The forearm of a welding robot is rolled by a hollow reducer, and this gear turns the reducer's input: an end face 54 mm across with a 36 mm bore and six M4 threads on a 45 mm circle, 7 mm proud of the reducer's body. Behind that face, a pinion of 30 teeth, module 1.5, 20°, has its teeth from 26.5 to 42.5 mm back on an axis 75 mm away, and a housing wall stands 46.5 mm back. Gear and reducer are screwed together first, and go in from the front through a 115 mm bore. A 30 mm cable tube passes through the middle and turns at its own speed, while the gear runs in grease at up to 2,500 rpm with 4 N m at peak; output is 300 a year.

A centre distance of 75 mm and a 30-tooth pinion leave 70 teeth, 108 mm over the tips. The toothed rim is 14 mm wide and sits 1 mm inside the pinion's teeth at each end, 5 mm clear of the wall.

The teeth lie well behind the face that carries them, so the wheel is a cup: a 64 mm hub reaches forward from the rim to a 10 mm web that screws to the reducer. A recess of 54 mm, 4 mm deep, centres it there. The hub's 56 mm bore admits the M4 heads, which span 52 mm, and a straight key from behind. The web's 36 mm hole leaves 3 mm round the cable tube.

It is turned and hobbed from 16MnCr5 and case-hardened for wear. Grinding is kept to the centring bore; the teeth are cut 0.08 mm thin to allow for distortion. In a plain corner at that bore's floor, a grinding wheel would leave a fillet, and one of more than 0.3 mm can hold the reducer's end, chamfered only that much, off the web. A relief groove 1 mm wide and 0.3 mm deep, turned into the bore there before hardening, lets the wheel run out. Between it and the chamfer at the mouth, 2.5 mm of the bore is left to centre the reducer.

The part in CadQuery (millimetres):

```python
"""J4 gear wheel.

z = 0 is the rim's back, 41.5 mm behind the reducer's end face, and z points toward the reducer.
NOSE_FACE (the seat of the reducer's flange) and GEAR_WALL (the wall's two faces) are measured along the forearm from the elbow's axis.
"""

import math
import cadquery as cq

CLEARANCE = 4.5  # for M4 screws
INPUT_BOLTS = (45, 6)  # bolt circle and count
INPUT_LEVEL = -39.5  # the reducer's input end, from its flange's seat

MODULE, TEETH, WIDTH = 1.5, 70, 14
TIP = MODULE * (TEETH + 2) / 2
BACKLASH = 0.08  # off each tooth: it takes up what hardening distorts, for only bores and journals are ground

NOSE_FACE = 238
GEAR_WALL = (143, 152)
J4_WHEEL_LOW = GEAR_WALL[1] + 5
J4_INPUT = NOSE_FACE + INPUT_LEVEL - J4_WHEEL_LOW
WHEEL_RELIEF = (1, 0.3)  # width and depth of the groove at the centring bore's floor, where the grinding wheel runs out
BROKEN = 0.5  # chamfer of the outer corners


def polar(r, angle):
    return r * math.cos(math.radians(angle)), r * math.sin(math.radians(angle))


def tooth_gap():
    """The gap of a 20 degree involute gear, on +x."""
    pitch = MODULE * TEETH / 2
    base, root, over = pitch * math.cos(math.radians(20)), pitch - 1.25 * MODULE, TIP + 0.2

    def involute(r):
        a = math.acos(base / r)
        return math.tan(a) - a

    def half(r):
        return math.degrees(math.pi / (2 * TEETH) + BACKLASH / (2 * pitch) + involute(r) - involute(pitch))

    return (
        cq.Workplane("XY")
        .moveTo(*polar(root, -half(root)))
        .threePointArc(polar(pitch, -half(pitch)), polar(over, -half(over)))
        .lineTo(over + 1, 0)
        .lineTo(*polar(over, half(over)))
        .threePointArc(polar(pitch, half(pitch)), polar(root, half(root)))
        .close()
        .extrude(WIDTH)
    )


J4_WHEEL_BLANK = [
    (28, BROKEN),
    (28 + BROKEN, 0),
    (TIP - BROKEN, 0),
    (TIP, BROKEN),
    (TIP, WIDTH - BROKEN),
    (TIP - BROKEN, WIDTH),
    (32, WIDTH),
    (32, J4_INPUT + 4 - BROKEN),
    (32 - BROKEN, J4_INPUT + 4),
    (27 + BROKEN, J4_INPUT + 4),
    (27, J4_INPUT + 4 - BROKEN),
    (27, J4_INPUT + WHEEL_RELIEF[0]),
    (27 + WHEEL_RELIEF[1], J4_INPUT + WHEEL_RELIEF[0]),
    (27 + WHEEL_RELIEF[1], J4_INPUT),
    (18 + BROKEN, J4_INPUT),
    (18, J4_INPUT - BROKEN),
    (18, J4_INPUT - 10 + BROKEN),
    (18 + BROKEN, J4_INPUT - 10),
    (28, J4_INPUT - 10),
]

wheel = cq.Workplane("XZ").polyline(J4_WHEEL_BLANK).close().revolve(360, (0, 0, 0), (0, 1, 0))

# a tooth lies on +x
gap = tooth_gap().val()
gaps = cq.Workplane("XY").polarArray(0, 180 / TEETH, 360, TEETH).eachpoint(lambda loc: gap.moved(loc))
wheel = wheel.cut(gaps)

# clearance holes for the screws into the reducer's input
wheel = (
    wheel.copyWorkplane(cq.Workplane("XY", origin=(0, 0, J4_INPUT)))
    .polarArray(INPUT_BOLTS[0] / 2, 0, 360, INPUT_BOLTS[1])
    .hole(CLEARANCE)
)

result = wheel
```
